Cover of a splash-proof servo, which also bolts it to the chassis. X is from the case's middle, Z from its bottom, shafts on Y = 0.
- Sits on a deck: seal face Z 24.2, 40 × 20 mm, locating lip 37.5 × 17.5 × 0.7.
- Four 2 mm thread-forming screws from below on 34.8 × 14.8, tips at Z 30.7.
- Chassis face Z 25; four 4.6 mm holes on 48 × 10, open to the ends.
- Output shaft, X −10: bush 9.4 over its ridges, Z 34.5–36.4; above it a 6 × 1.2 seal ring on a 5.97 journal. Horn above Z 38.5, pulling 61 N sideways.
- Steadies 1.5 mm pins at X 1 and X 10, tops Z 35.9.
- Clears gears: 17.2 mm at X −10, to Z 30.6; 14.9 mm at X 1, to Z 34.3, its hub only to 33.4; 15.1 mm at X 10, to Z 24.9, then 10.2 mm to 30.6 and 4.5 mm to 34.3.
- Stops the output gear's lug (34° wide, radius 5.1–7.3, Z 30.6–32.8) 95° either side of −X, at 0.61 N m.
- Flat for a 16 × 9.6 label.
- 100,000 a year.

The cover has to be a seal, a bearing housing and a bracket at once. I mould it in glass-filled nylon, parted at the underside of the tabs, so that the parting line stays off the seal face 0.8 mm below.

The long walls are 1.2 mm thick at the seal face and about 0.9 mm at the shoulder. The tabs are 4 mm thick with a rib on top, and are cored from below so that the thick middle does not sink.

The bush seat is 9.28 mm, so the ridges bite 0.06 mm. The gland above it is 7.87 mm across and squeezes the seal ring by 21%. Bosses reach down to hold the pin tops close to the gears.

Two ribs, 2.2 mm thick, stop the lug. Their faces stand 68° either side of +X: 180 − 95 − 17. At 6.2 mm radius the lug pushes with 0.61 N m / 6.2 mm = 98 N.

The screw holes taper from 1.7 to 1.55 mm, which gives draft and lets the thread bite. The crown has five slanted grooves a side, 0.3 mm deep.

CAD program (FreeCAD, mm):

```python
"""Top case."""

import math
import FreeCAD as App
import Part
from FreeCAD import Vector

LENGTH, WIDTH, CORNER_R, SEAM_BREAK = 40, 20, 1, 0.1
DECK_Z = 21.5
SEAM_Z = 24.2
SHOULDER_Z = 34
CROWN_Z = 36.2
PAD_Z = 37.1
BOSS_Z = 38.4
SHOULDER_L, SHOULDER_W, SHOULDER_R = 39.7, 19.2, 0.6
WALL = 1.2
CORE_DRAFT = 0.6
CORE_R = 0.4
LEAD_IN = 0.3
ROOM_L, ROOM_W = LENGTH - 2 * WALL, WIDTH - 2 * WALL
TAB_Z, TAB_T, TAB_SPAN, TAB_W = 25, 4, 55.2, 18
MOUNT_L, MOUNT_W, MOUNT_D, MOUNT_SLOT, SLOT_BLEND_R = 48, 10, 4.6, 2.3, 0.6
RIB_SPAN, RIB_W, RIB_H = 48.6, 2.2, 1.1
TAB_CORE_X, TAB_CORE_L, TAB_CORE_W, TAB_CORE_H = 23.5, 5.4, 2.8, 2.5
CROWN_W, CROWN_FRONT, CROWN_REAR, CROWN_FOOT, CROWN_EDGE_R = 17, -18, 9.5, 12, 0.4
FLUTE_X, FLUTE_PITCH, FLUTE_W, FLUTE_DEPTH, FLUTE_SIDE = -14.6, 4.1, 2.3, 0.3, 0.2
FLUTE_ENDS, FLUTE_SLANTS = (5.6, 6.5, 5.8, 6.1, 6.1), (7, 12)
PAD_X, PAD_L, PAD_W, PAD_FOOT_L, PAD_FOOT_W, PAD_EDGE_R = 6.7, 17.6, 11.2, 20.8, 13.2, 0.3
LABEL_L, LABEL_W, LABEL_T, LABEL_R = 16, 9.6, 0.2, 0.5
BOSS_FOOT_D, BOSS_TOP_D, BOSS_FLAT_D = 12.6, 9.2, 8.5
SCREW_L = 34.8
SCREW_W = 14.8
CLEAR_D = 2.2
PILOT_D = 1.6
SCREW_BOSS_R = 2
PORT_R = 2.1
SHAFT_CORD = 1.2
SHAFT_SQUEEZE = 0.25
SHAFT_GLAND_H = 1.5
# pinion, wheel, module, face, shift, addendum
STAGES = [(13, 59, 0.25, 1, 0.35, 1), (11, 49, 0.3, 1.8, 0.35, 1),
          (9, 36, 0.4, 3.4, 0.25, 0.9), (10, 30, 0.55, 5.4, 0.25, 0.9)]
CENTRES = [module * (pinion + wheel) / 2 for pinion, wheel, module, face, shift, addendum in STAGES]
WHEEL_DS = [module * (wheel + 2 * (addendum - shift)) for pinion, wheel, module, face, shift, addendum in STAGES]
FACES = [stage[3] for stage in STAGES]
OUTPUT_X = -10
CENTRE_X = OUTPUT_X + CENTRES[3]
SECOND_X = CENTRE_X + CENTRES[1]
END_PLAY, STACK_PLAY, WHEEL_GAP = 0.1, 0.08, 0.3  # at each end of a gear; of the two on the centre pin; between wheels
FIRST_Z = DECK_Z + WHEEL_GAP
SECOND_Z = FIRST_Z + FACES[0] + WHEEL_GAP
OUTPUT_Z = SECOND_Z + FACES[1] + WHEEL_GAP
THIRD_WHEEL_Z = OUTPUT_Z + FACES[3] + WHEEL_GAP
TRAIN_TOP_Z = THIRD_WHEEL_Z + FACES[2]
PIN_D = 1.5
PIN_BOSS_D = 3.4
PIN_TOP_Z = 35.9
PIN_END_GAP = 0.2
CRUSH = 0.06
THIRD_HUB_Z = 33.4
BUSH_BORE = 6.03
BUSH_L = 1.9
BUSH_Z = 34.5
BUSH_PLAY = 0.06  # the bore is sized over, since it closes when the bush is pressed in and the journal grows when warm
BUSH_KNURL_D = 9.4
JOURNAL_D = BUSH_BORE - BUSH_PLAY
SHAFT_HOLE_D = 6.2
WHEEL_ROOM_D = 17.6
SHAFT_GLAND_D = JOURNAL_D + 2 * (SHAFT_CORD - SHAFT_SQUEEZE)
TRAVEL, OVERTRAVEL = 180, 5  # the controller's range, and how far past each end of it the hard stops stand
LUG_ANGLE = 34
LUG_R = (5.1, 7.3)
STOP_T = 2.2
SCREWS = [(i * SCREW_L / 2, j * SCREW_W / 2) for i in (-1, 1) for j in (-1, 1)]
ORIGIN, UP = Vector(0, 0, 0), Vector(0, 0, 1)


def polygon_face(points):
    return Part.Face(Part.makePolygon(points + points[:1]))


def rectangle(length, width, radius, z, x=0, y=0):
    """A level rectangle centred on (x, y), with rounded corners unless the radius is 0."""
    corners = ((1, 1), (-1, 1), (-1, -1), (1, -1))
    if radius == 0:
        points = [Vector(x + i * length / 2, y + j * width / 2, z) for i, j in corners]
        return Part.makePolygon(points + points[:1])
    arcs = []
    for k, (i, j) in enumerate(corners):
        centre = Vector(x + i * (length / 2 - radius), y + j * (width / 2 - radius), z)
        arcs.append(Part.makeCircle(radius, centre, UP, 90 * k, 90 * k + 90))
    edges = []
    for arc, following in zip(arcs, arcs[1:] + arcs[:1]):
        start, end = arc.Vertexes[-1].Point, following.Vertexes[0].Point
        edges.append(arc)
        if start.distanceToPoint(end) > 1e-6:  # a slot has no straight ends
            edges.append(Part.makeLine(start, end))
    return Part.Wire(edges)


def tapered(length, width, radius, z, height, taper, x=0, y=0):
    """A drafted block on a rectangle, narrowing upwards."""
    inset = height * math.tan(math.radians(taper))
    top_radius = radius - inset if radius else 0
    return Part.makeLoft([rectangle(length, width, radius, z, x, y),
                          rectangle(length - 2 * inset, width - 2 * inset, top_radius, z + height, x, y)], True, True)


def top_edges(shape):
    top = max(e.CenterOfMass.z for e in shape.Edges)
    return [e for e in shape.Edges if e.CenterOfMass.z > top - 1e-3]


def corner_blocks(reach, z, height, taper):
    """The four corners of the case, each reaching so far past its screw and widening upwards."""
    side = LENGTH - SCREW_L + 2 * reach
    return [tapered(side, side, reach, z, height, -taper, i * LENGTH / 2, j * WIDTH / 2)
            for i in (-1, 1) for j in (-1, 1)]


def turned(points, x=0, y=0):
    """A solid of revolution about the upright through (x, y), from (diameter, z) pairs."""
    profile = [(0, points[0][1])] + points + [(0, points[-1][1])]
    face = polygon_face([Vector(x + d / 2, y, z) for d, z in profile])
    return face.revolve(Vector(x, y, 0), UP, 360)


def socket(d, mouth_z, end_z, x=0, y=0, lead=LEAD_IN):
    """A hole with a lead-in at its mouth."""
    return turned([(d + 2 * lead, mouth_z), (d, mouth_z + math.copysign(lead, end_z - mouth_z)), (d, end_z)], x, y)


def flute(k, side, inner, z):
    """One slanted groove of the crown, from `inner` out over its edge."""
    def edge(which, y):
        x = FLUTE_X + k * FLUTE_PITCH + which * FLUTE_W + (y - CROWN_W / 2) * math.tan(math.radians(FLUTE_SLANTS[which]))
        return Vector(x, side * y, z)
    outline = polygon_face([edge(0, inner), edge(1, inner), edge(1, WIDTH / 2), edge(0, WIDTH / 2)])
    return outline.extrude(Vector(0, 0, CROWN_Z - z))


def pocket(length, width, radius, z, depth, taper, x):
    """A drafted room with a rounded floor, going up from z."""
    room = tapered(length, width, radius, z, depth, taper, x)
    return room.makeFillet(CORE_R, top_edges(room))


def crown():
    """The raised top, with a ramp at each end and five grooves a side."""
    foot_z, front = SHOULDER_Z - WALL, 0.05 - SHOULDER_L / 2
    top = tapered(LENGTH, CROWN_W + 0.3, 0, foot_z, PAD_Z - foot_z, 3)
    side_view = [(front, foot_z), (CROWN_FOOT, foot_z), (CROWN_FOOT, SHOULDER_Z), (CROWN_REAR, CROWN_Z),
                 (CROWN_FRONT, CROWN_Z), (front, SHOULDER_Z + 0.4)]
    profile = polygon_face([Vector(x, -WIDTH, z) for x, z in side_view])
    top = top.common(profile.extrude(Vector(0, 2 * WIDTH, 0)))
    flank_edges = [e for e in top.Edges if e.BoundBox.YLength < 1]
    top = top.makeFillet(CROWN_EDGE_R, [e for e in flank_edges
                                        if e.CenterOfMass.z > SHOULDER_Z or e.CenterOfMass.x < CROWN_FRONT])
    for k, inner in enumerate(FLUTE_ENDS):
        for side in (-1, 1):
            top = top.cut(flute(k, side, inner, CROWN_Z - FLUTE_DEPTH))
            top = top.cut(flute(k, side, CROWN_W / 2 - FLUTE_SIDE, foot_z))
    return top.removeSplitter()


def top_case_body():
    outline = rectangle(LENGTH, WIDTH, CORNER_R, TAB_Z)
    body = Part.makeLoft([outline, rectangle(SHOULDER_L, SHOULDER_W, CORNER_R, SHOULDER_Z)], True, True)
    body = body.makeFillet(SHOULDER_R, top_edges(body))
    skirt = Part.Face(outline).extrude(Vector(0, 0, SEAM_Z - TAB_Z))
    skirt = skirt.makeChamfer(SEAM_BREAK, [e for e in skirt.Edges if e.CenterOfMass.z < SEAM_Z + 1e-3])
    return body.fuse(skirt).removeSplitter()


def tabs():
    plate = tapered(TAB_SPAN, TAB_W, CORNER_R, TAB_Z, TAB_T, CORE_DRAFT)
    growth = TAB_T * math.tan(math.radians(CORE_DRAFT))
    for angle in (0, 180):
        for j in (-1, 1):
            y = j * MOUNT_W / 2
            hole = Part.makeCone(MOUNT_D / 2, MOUNT_D / 2 + growth, TAB_T, Vector(MOUNT_L / 2, y, TAB_Z))
            slot = tapered(TAB_SPAN - MOUNT_L, MOUNT_SLOT, 0, TAB_Z, TAB_T, -CORE_DRAFT, TAB_SPAN / 2, y)
            for tool in (hole, slot):
                tool.rotate(ORIGIN, UP, angle)
                plate = plate.cut(tool)
    throat_x = MOUNT_L / 2 + math.sqrt(MOUNT_D ** 2 - MOUNT_SLOT ** 2) / 2
    upright = [e for e in plate.Edges if TAB_Z + 1 < e.CenterOfMass.z < TAB_Z + TAB_T - 1]
    plate = plate.makeFillet(SLOT_BLEND_R, [e for e in upright if abs(abs(e.CenterOfMass.x) - throat_x) < 0.1])
    plate = plate.makeFillet(0.2, top_edges(plate))
    rib = tapered(RIB_SPAN, RIB_W, RIB_W / 2, TAB_Z + TAB_T, RIB_H, 3)
    plate = plate.fuse(rib).removeSplitter()
    return plate.makeFillet(0.45, top_edges(plate))


def label_pad():
    pad = Part.makeLoft([rectangle(PAD_FOOT_L, PAD_FOOT_W, 0.4, SHOULDER_Z, PAD_X),
                         rectangle(PAD_L, PAD_W, 0.4, PAD_Z, PAD_X)], True, True)
    pad = pad.makeFillet(PAD_EDGE_R, top_edges(pad))
    label = Part.Face(rectangle(LABEL_L + 0.4, LABEL_W + 0.4, LABEL_R, PAD_Z, PAD_X))
    return pad.cut(label.extrude(Vector(0, 0, -LABEL_T)))


roof_z, crown_roof_z, pad_roof_z = SHOULDER_Z - WALL, CROWN_Z - WALL, PAD_Z - LABEL_T - WALL
seat_d, gland_z = BUSH_KNURL_D - 2 * CRUSH, BUSH_Z + BUSH_L
boss = turned([(BOSS_FOOT_D, crown_roof_z), (BOSS_FOOT_D, CROWN_Z), (BOSS_TOP_D, BOSS_Z - 0.1), (BOSS_FLAT_D, BOSS_Z)], OUTPUT_X)
case = top_case_body().multiFuse([crown(), tabs(), label_pad()]).removeSplitter()
case = case.fuse(boss).removeSplitter()

# gear room in three steps, relieved round the output wheel and the third wheel
room = tapered(ROOM_L, ROOM_W, 0, SEAM_Z, roof_z - SEAM_Z, CORE_DRAFT)
case = case.cut(room.cut(corner_blocks(SCREW_BOSS_R, SEAM_Z, roof_z - SEAM_Z, CORE_DRAFT)))
case = case.cut(turned([(WHEEL_ROOM_D, SEAM_Z), (WHEEL_ROOM_D - 0.16, roof_z)], OUTPUT_X)).removeSplitter()
room = tapered(CROWN_REAR - CROWN_FRONT - 0.6, CROWN_W - 1.8, 0.6, roof_z, crown_roof_z - roof_z, 3,
               (CROWN_FRONT + CROWN_REAR) / 2)
case = case.cut(room.cut(corner_blocks(PORT_R - 0.1, roof_z, crown_roof_z - roof_z, 3)))
case = case.cut(turned([(WHEEL_DS[2] + 0.45, roof_z), (WHEEL_DS[2] + 0.4, BUSH_Z + 0.1)], CENTRE_X))
case = case.cut(pocket(LABEL_L, LABEL_W, CORNER_R, roof_z, pad_roof_z - roof_z, 5, PAD_X)).removeSplitter()

# travel stops
stop = 180 - TRAVEL / 2 - OVERTRAVEL - LUG_ANGLE / 2
for width, bottom, top in ((ROOM_W + 0.4, THIRD_WHEEL_Z, roof_z), (CROWN_W - 1, roof_z, crown_roof_z)):
    bounds = Part.makeBox(LENGTH, width, top - bottom, Vector(-LENGTH / 2, -width / 2, bottom))
    for side, face_y in ((1, -STOP_T), (-1, 0)):
        bar = Part.makeBox(WIDTH, STOP_T, top - bottom, Vector(LUG_R[0], face_y, bottom))
        bar.rotate(ORIGIN, UP, side * stop)
        bar.translate(Vector(OUTPUT_X, 0, 0))
        case = case.fuse(bar.common(bounds)).removeSplitter()

# bush seat, shaft gland and the pins' sockets
case = case.fuse(turned([(seat_d + 2.2, BUSH_Z), (seat_d + 2.5, crown_roof_z)], OUTPUT_X)).removeSplitter()
case = case.cut(socket(seat_d, BUSH_Z, gland_z, OUTPUT_X))
case = case.cut(socket(SHAFT_GLAND_D, gland_z, gland_z + SHAFT_GLAND_H, OUTPUT_X, lead=0.1))
case = case.cut(Part.makeCylinder(SHAFT_HOLE_D / 2, BOSS_Z, Vector(OUTPUT_X, 0, 0)))
for x, mouth_z in ((CENTRE_X, THIRD_HUB_Z + STACK_PLAY), (SECOND_X, TRAIN_TOP_Z + END_PLAY)):
    case = case.fuse(turned([(PIN_BOSS_D, mouth_z), (PIN_BOSS_D + 0.3, pad_roof_z)], x)).removeSplitter()
    case = case.cut(socket(PIN_D, mouth_z, PIN_TOP_Z + PIN_END_GAP, x, lead=0.25))

# drafted pilot holes of the case screws
for x, y in SCREWS:
    case = case.cut(turned([(CLEAR_D, SEAM_Z), (PILOT_D + 0.1, SEAM_Z + 0.4), (PILOT_D - 0.05, roof_z - 0.3)], x, y))

# the tabs are cored from below
for side in (-1, 1):
    case = case.cut(pocket(TAB_CORE_L, TAB_CORE_W, 0.6, TAB_Z, TAB_CORE_H, 2, side * TAB_CORE_X))

result = case.removeSplitter()
Part.show(result)
```
